- Carries the force between the piston of a prosthetic knee's damper and the eye above it.
- Datum: upper face of the piston, z up.
- Piston: aluminium, 10 mm thick, with an 8.1 mm hole. Below it a 12 mm tail rod with an M8 thread 14 mm deep clamps it.
- Eye: its shoulder, 11.5 mm across, must lie at z 66; its M8 stud reaches 11 mm down.
- Between them the rod slides through a bronze bush of 12.02 mm bore and a 12 mm polyurethane lip seal.
- Load: 7.6 kN of push at 200 bar. Allow for the same pull, as the other chamber can see that pressure.
- It slides at every step, by up to 43 mm when the knee bends fully.
- Oil below the seal; damp air and grit above it.
- 1,500 a year.

A lip seal that works at every step needs a hard, smooth surface that doesn't rust. The rod is therefore 42CrMo4, turned, then ground to 11.96 mm and hard chromed. The 10 µm of chrome bring it to 11.98 mm, which leaves 0.04 mm in the bush.

Its lower end steps down to an M8 stud, 21 mm long: 10 mm through the piston and 11 mm into the tail rod. In push, the shoulder presses on the piston with 7,600 / 61 = about 125 MPa, and the stud is relieved. In pull, the stud carries the load. Its weakest place is a relief groove of 6.3 mm, with 7,600 / 31.2 = 244 MPa. The groove lies where piston and tail rod meet, so that the two can close up.

The top has an M8 thread 14 mm deep, 3 mm more than the eye's stud. A 0.5 mm chamfer leads the rod into its seal.

The model, in CadQuery:

```python
"""Piston rod."""

import math
import cadquery as cq


def tan(degrees):
    return math.tan(math.radians(degrees))


PITCH = {1.6: 0.35, 2: 0.4, 3: 0.5, 4: 0.7, 5: 0.8, 6: 1, 8: 1.25, 12: 1.75}  # ISO 261 coarse threads
LEAD = 0.5  # lead-in of shafts and bores
PLAY = 0.04  # off the diameter of what slides
ROD_D = 12
ROD_L = 66
ROD_THREAD = 8
ROD_STUD = 11
ROD_TAP = 14
RELIEF_D, RELIEF = 6.3, 2.5
PISTON_T = 10


def tapped(d, depth, angle=118):
    """A blind thread from z = 0 downward, drilled two pitches deeper."""
    r = round(d - PITCH[d], 1) / 2
    bottom = -depth - 2 * PITCH[d]
    return (
        cq.Workplane("XZ")
        .polyline([(0, 0), (d / 2, 0), (d / 2, -depth), (r, -depth), (r, bottom), (0, bottom - r / tan(angle / 2))])
        .close()
        .revolve(360, (0, 0, 0), (0, 1, 0))
    )


def groove(gland, z):
    """What is turned off a shaft to leave a groove: gland gives its root diameter and width, z its middle."""
    root, width = gland
    return (
        cq.Workplane("XY", origin=(0, 0, z - width / 2))
        .circle(root / 2 + 2 * width)
        .circle(root / 2)
        .extrude(width)
    )


stud = (
    cq.Workplane("XY")
    .circle(ROD_THREAD / 2)
    .extrude(-PISTON_T - ROD_STUD)
    .faces("<Z")
    .chamfer(1)
)

rod = (
    cq.Workplane("XY")
    .circle((ROD_D - PLAY) / 2)
    .extrude(ROD_L)
    .faces(">Z")
    .chamfer(LEAD)
    .union(stud)
    .cut(groove((RELIEF_D, RELIEF), -PISTON_T))
    .cut(tapped(ROD_THREAD, ROD_TAP).translate((0, 0, ROD_L)))
)

result = rod
```
